Between the two decks of an indoor drone, at each side, an upright wall has to close the gap and offer a flat face for a radio of 11 x 18 mm held by 10 x 14 mm tape. The decks are 30 mm apart, the upper 1.6 and the lower 2.4 mm thick, and each has a slot 1.3 x 11.9 mm with 0.55 mm corners, one straight above the other and centred on the wall; two round ducts leave 17.4 mm of width. The upper deck is lowered over several such walls at once, and 200 are needed a year.

I rout this wall from 1 mm FR4, which leaves 0.3 mm of play in the slots for sheet tolerance and paint and doesn't screen the radio. It is 17 mm wide, so 0.2 mm stays free at each duct, and 30 mm high, so its shoulders rest on both decks.

One tab at each end, 11 mm long and 1.4 mm high, stops short of the outer face even of the thinner deck. The cutter can't leave a sharp inside corner, so round reliefs of 0.55 mm radius at the tab's roots let the shoulders seat.

The upper deck has to find several tabs together. Each tab is therefore bevelled 0.3 mm deep on both faces, at 30 degrees, and its corners are cut by 0.3 mm. With half the slot's play, a tab still enters when it stands 0.45 mm off its place. Loose in the lower slot, the wall could lean by several millimetres at its top, so I glue its lower tab into the lower deck and hold the wall square while the glue sets, before the upper deck goes on.

The model, in CadQuery:

```python
"""Side panel, drawn lying flat: its height runs along y, its thickness along +z, and the origin is in the middle of one face."""

from math import radians, tan
import cadquery as cq

PLATE_GAP = 30
LEAD_IN = 0.3  # cut off the tabs' corners
PANEL_T = 1
TAB_H = 1.4
TAB_BEVEL = (0.3, 30)  # depth and angle on both faces, so that a slot catches a tab 0.45 off its place
CUTTER_R = 0.55  # corners of slots and reliefs at the roots of tabs
SIDE_L = 17
SIDE_TAB_L = 11
TAB_END = PLATE_GAP / 2 + TAB_H
length = SIDE_L
tab_length = SIDE_TAB_L

depth, run = TAB_BEVEL[0], TAB_BEVEL[0] / tan(radians(TAB_BEVEL[1]))

# A quarter of the panel, with half a tab and the relief at its root
panel = (
    cq.Workplane("XY")
    .lineTo(length / 2, 0)
    .lineTo(length / 2, PLATE_GAP / 2)
    .lineTo(tab_length / 2 + 2 * CUTTER_R, PLATE_GAP / 2)
    .threePointArc(
        (tab_length / 2 + CUTTER_R, PLATE_GAP / 2 - CUTTER_R),
        (tab_length / 2, PLATE_GAP / 2),
    )
    .lineTo(tab_length / 2, TAB_END - LEAD_IN)
    .lineTo(tab_length / 2 - LEAD_IN, TAB_END)
    .lineTo(0, TAB_END)
    .close()
    .extrude(PANEL_T)
)
for face, way in ((0, 1), (PANEL_T, -1)):
    bevel = (
        cq.Workplane("YZ")
        .polyline([(TAB_END, face), (TAB_END, face + way * depth), (TAB_END - run, face)])
        .close()
        .extrude(length, both=True)
    )
    panel = panel.cut(bevel)

result = panel.mirror("YZ", union=True).mirror("XZ", union=True)
```
